Where a robot's cables loop freely past its elbow, each end of the loop needs a firm support that stands off the casting. Datum: the middle between two M8 threads in a flat pad, 50 mm apart along x; z points away from the pad.

- Pad: 80 × 36 mm, the longer side along x.
- Conduit holder: a bought clamp on a foot of 30 × 108 mm, with two M8 bolts 90 mm apart. Its foot lies in the plane y = −30, facing −y, and is centred on x = −45, z = 64. The conduit runs at 50° to x in that plane.
- The holder's lock nuts sit behind it and need a spanner.
- The swinging conduit pulls with up to 150 N in any direction, 42 mm in front of the holder's foot.
- Splash water, 0 to 55 °C, constant movement.
- Two per robot, 800 a year.

Pad and holder lie in planes at right angles, so one bend joins them. Laser-cut S235 sheet with a single fold is the simplest piece that does it.

The sheet is 5 mm thick and 140 mm wide. The conduit lies 64 mm above the fold and 42 mm in front of it, 77 mm away in all, so a pull of 150 N bends the fold with up to 11.5 N m; the section of 140 × 5²/6 = 583 mm³ then sees 20 MPa. The foot sees more at its two screws. They lie 72 mm behind the conduit and 64 mm below it, 96 mm away in all, so the pull bends the foot there with up to 14.4 N m. Counting only the 80 mm that lie on the pad, less two 9 mm holes, the section is 62 × 5²/6 = 258 mm³ and sees 56 MPa. That is still low enough for endless swinging, and the bracket stays stiff.

The foot reaches from the fold at y = −30 to y = 14, and covers both threads. The shelf rises to 112 mm. The slanted holder puts its upper bolt at x = −80, z = 93, so the sheet extends to x = −100 on that side but only to 40 on the other. Both holder bolts keep more than 14 mm of sheet to the edges.

The fold has a 5 mm inside radius, equal to the sheet. All four holes are 9 mm, and the back of the shelf is open for the spanner. Bare S235 would rust in splash water, so the bracket is painted black after folding.

The part in CadQuery (millimetres):

```python
"""Conduit bracket. An angle: its foot lies on z = 0, and its shelf carries a conduit holder at a slant."""

import math
import cadquery as cq

CLEAR = {3: 3.4, 4: 4.5, 5: 5.5, 6: 6.6, 8: 9, 10: 11, 12: 13.5, 16: 17.5, 24: 26}
HOLDER_SCREWS = 90
BRACKET_SHEET, BRACKET_ANGLE, BRACKET_HOLDER = 5, 50, (-45, 64)


def pair(pitch):
    return [(0, pitch / 2), (0, -pitch / 2)]


BRACKET_SCREWS = [(25, 0), (-25, 0)]
BRACKET_X, BRACKET_FOOT, BRACKET_SHELF, BRACKET_REACH = (-100, 40), 14, 30, 112
BRACKET_SEAT = cq.Plane(
    origin=(BRACKET_HOLDER[0], -BRACKET_SHELF, BRACKET_HOLDER[1]),
    xDir=(math.cos(math.radians(BRACKET_ANGLE)), 0, math.sin(math.radians(BRACKET_ANGLE))),
    normal=(0, -1, 0),
)

t = BRACKET_SHEET
bracket = (
    cq.Workplane("YZ", origin=(BRACKET_X[0], 0, 0))
    .moveTo(BRACKET_FOOT, 0)
    .lineTo(BRACKET_FOOT, t)
    .lineTo(2 * t - BRACKET_SHELF, t)
    .tangentArcPoint((t - BRACKET_SHELF, 2 * t), relative=False)
    .lineTo(t - BRACKET_SHELF, BRACKET_REACH)
    .lineTo(-BRACKET_SHELF, BRACKET_REACH)
    .lineTo(-BRACKET_SHELF, 2 * t)
    .tangentArcPoint((2 * t - BRACKET_SHELF, 0), relative=False)
    .close()
    .extrude(BRACKET_X[1] - BRACKET_X[0])
)
bracket = (
    bracket.copyWorkplane(cq.Workplane("XY", origin=(0, 0, t)))
    .pushPoints(BRACKET_SCREWS)
    .hole(CLEAR[8], t)
)
bracket = (
    bracket.copyWorkplane(cq.Workplane(BRACKET_SEAT))
    .pushPoints(pair(HOLDER_SCREWS))
    .hole(CLEAR[8], t)
)

result = bracket
```
